- Closes the back of a gauge's electronics case and carries the board stack and cable connector.
- Datum: plate centre, seen from inside, x right and y up.
- Case: 66 mm square with 9.5 mm corner radii; side ribs bring it to 71 mm wide. Four 6-32 screws at (±27.9, ±27.9).
- Board stack: four pressed-in M3 standoffs, 4.2 mm body, at (±21.5, ±21.5).
- DE-9 connector centred at (0, -19), shell 17.7 x 9.2 mm outside, wide side up; its 4-40 jack screws at (±12.5, -19).
- 3 mm status lamp at (-23, 10).
- Load: the stack, taken as 0.1 kg, at 50 g: 49 N.
- Must ground the boards to the case. Indoors, 0 to 40 °C.
- Yearly need: 3,000.

Everything here is a hole in a flat sheet, so the plate is laser cut from 1.5 mm 5052-H32 and tumbled. This alloy is soft enough for the standoffs to be pressed in. Their 4.2 mm seats are drilled in a jig.

The outline stays at least 0.4 mm inside the case's overall outline. Ears 45 mm high cover nearly all of the side ribs' ends.

The connector's opening is 18.5 x 10 mm, 0.4 mm clear of the shell on every side. The jack screws and the lamp get the same 3.2 mm hole. The case screws get 3.9 mm holes, which leave only 0.9 mm of metal at the rounded corners; that is the plate's weak spot.

It stays bare, because a coating would break the ground path from standoffs to case.

The part in CadQuery (millimetres):

```python
"""Rear plate."""

import math

import cadquery as cq

CASE_H = 66
CASE_W = 71
CASE_R = 9.5
DIE_R = 0.4
PORT_PITCH = 55.8
PLATE_T = 1.5
PLATE_INSET = 0.4
EAR_H = 45
PLATE_HOLE = 3.9
STACK_PITCH = 43
CLINCH_D = 4.2
DSUB_Y = -19
JACK_PITCH = 25
JACK_HOLE = 3.2
SHELL_W = 16.9
SHELL_H = 8.4
SHELL_R = 2.6
SHELL_T = 0.4
LAMP_AT = (-23, 10)


def square(pitch):
    return [(i * pitch / 2, j * pitch / 2) for i, j in ((1, 1), (-1, 1), (-1, -1), (1, -1))]


PORTS, STACK = square(PORT_PITCH), square(STACK_PITCH)
JACKS = [(s * JACK_PITCH / 2, DSUB_Y) for s in (-1, 1)]


def rounded_plate(width, height, radius):
    return (
        cq.Workplane("XY")
        .box(width, height, PLATE_T, centered=(True, True, False))
        .edges("|Z")
        .fillet(radius)
    )


def plate_blank():
    side = CASE_H - 2 * PLATE_INSET
    blank = rounded_plate(side, side, CASE_R - PLATE_INSET)
    ears = rounded_plate(CASE_W - 2 * PLATE_INSET, EAR_H, DIE_R)  # ears over the rib ends
    return (
        blank.union(ears)
        .faces(">Z")
        .workplane(origin=(0, 0, 0))
        .pushPoints(PORTS)
        .hole(PLATE_HOLE)
    )


def d_shape(grow):
    h = SHELL_H - 2 * SHELL_R
    top = SHELL_W / 2 - SHELL_R
    bottom = top - h / math.tan(math.radians(80))
    return (
        cq.Workplane("XY", origin=(0, DSUB_Y, 0))
        .polyline([(-bottom, -h / 2), (bottom, -h / 2), (top, h / 2), (-top, h / 2)])
        .close()
        .offset2D(SHELL_R + grow)
        .extrude(PLATE_T)
    )


result = (
    plate_blank()
    .cut(d_shape(2 * SHELL_T))
    .faces(">Z")
    .workplane(origin=(0, 0, 0))
    .pushPoints(JACKS + [LAMP_AT])
    .hole(JACK_HOLE)
    .faces(">Z")
    .workplane(origin=(0, 0, 0))
    .pushPoints(STACK)
    .hole(CLINCH_D)
)
```
